An operator's console on top of a mast tilts to suit the reader and must then stay put. This bracket joins the two.

Datum: the tilt axis, level, across the mast; y forward, z up, mm, with the console level.

- Mast: 50 wide. M5 threads in both sides, on the axis and 26 straight below it. Its top is 6 above the axis and reaches 11 to the rear.
- Console: flat steel back, 3 thick, underside at z 16, from y −56.5 to 54.5. A cable grommet in it begins at y −25.5.
- Tilt: 0 to 35 degrees, the face turning to the rear, set with a hand tool and ended by stops.
- A hand may press on the console's edge with 50 N.
- Indoors; 200 needed a year.

Two cheeks that straddle the mast can use its four threads both as pivot and as clamp. I fold them from one piece of 2 mm DC01, with 50.5 mm between them for the 50 mm mast. The web is spot welded to the console's back.

Each cheek has a 5.2 mm hole on the axis and an arc slot at a radius of 26 mm. The slot spans 35 degrees, so its ends are the tilt's stops. A press of 50 N at 57 mm is 2.9 N m. At the slots' radius that asks about 55 N of friction from each lower screw, which a tightened M5 gives easily.

The bracket is 48 mm wide along the console, centred on the axis, and so stops 1.5 mm short of the cable grommet. The web's underside lies 14 mm from the axis. At full tilt the mast's rear top edge comes up to 11.2, so it passes. The cheeks are 50 mm high, which leaves over 5 mm below the slots.

CAD program (FreeCAD, mm):

```python
"""Console bracket. Its origin is the middle of the console's underside; the tilt axis lies at y = 1, z = -16."""

import math

import FreeCAD as App
import Part
from FreeCAD import Vector

SHEET = 2
MAST_W = 50
TILT_LEAST = 0
TILT_MOST = 35
CLAMP_R = 26
PIVOT_UP = 1
PIVOT_BELOW = 16
PIVOT_HOLE = 5.2
CHEEK_W, CHEEK_H, CHEEK_GAP = 48, 50, MAST_W + 0.5


def rounded_block(width, bottom, top, radius):
    """Block as deep as the cheeks, with its two upper edges along y rounded."""
    block = Part.makeBox(width, CHEEK_W, top - bottom, Vector(-width / 2, PIVOT_UP - CHEEK_W / 2, bottom))
    bends = [e for e in block.Edges
             if e.CenterOfMass.z > top - 0.01 and abs(e.CenterOfMass.x) > width / 2 - 0.01]
    return block.makeFillet(radius, bends)


def polar(radius, angle):
    """Point in the YZ plane, with the angle in degrees from +y towards +z."""
    a = math.radians(angle)
    return Vector(0, radius * math.cos(a), radius * math.sin(a))


def tilt_holes(length):
    """Pivot hole and clamp slot as solids along +x, with the tilt axis through the origin."""
    r = PIVOT_HOLE / 2
    pivot = Part.makeCylinder(r, length, Vector(0, 0, 0), Vector(1, 0, 0))

    start, end = 270 - TILT_MOST, 270 - TILT_LEAST
    middle = (start + end) / 2
    outer, inner = CLAMP_R + r, CLAMP_R - r
    slot = Part.Wire([
        Part.Arc(polar(outer, start), polar(outer, middle), polar(outer, end)).toShape(),
        Part.Arc(polar(outer, end), polar(CLAMP_R, end) + polar(r, end + 90), polar(inner, end)).toShape(),
        Part.Arc(polar(inner, end), polar(inner, middle), polar(inner, start)).toShape(),
        Part.Arc(polar(inner, start), polar(CLAMP_R, start) + polar(r, start - 90), polar(outer, start)).toShape(),
    ])
    return [pivot, Part.Face(slot).extrude(Vector(length, 0, 0))]


half = CHEEK_GAP / 2 + SHEET
bracket = rounded_block(2 * half, -CHEEK_H, 0, 2 * SHEET)
bracket = bracket.cut(rounded_block(CHEEK_GAP, -CHEEK_H - 1, -SHEET, SHEET))

corners = [e for e in bracket.Edges
           if e.BoundBox.ZMax < -CHEEK_H + 0.01 and e.BoundBox.YLength < 0.01]
bracket = bracket.makeFillet(4, corners)

for hole in tilt_holes(2 * half):
    bracket = bracket.cut(hole.translated(Vector(-half, PIVOT_UP, -PIVOT_BELOW)))

result = bracket
Part.show(result)
```
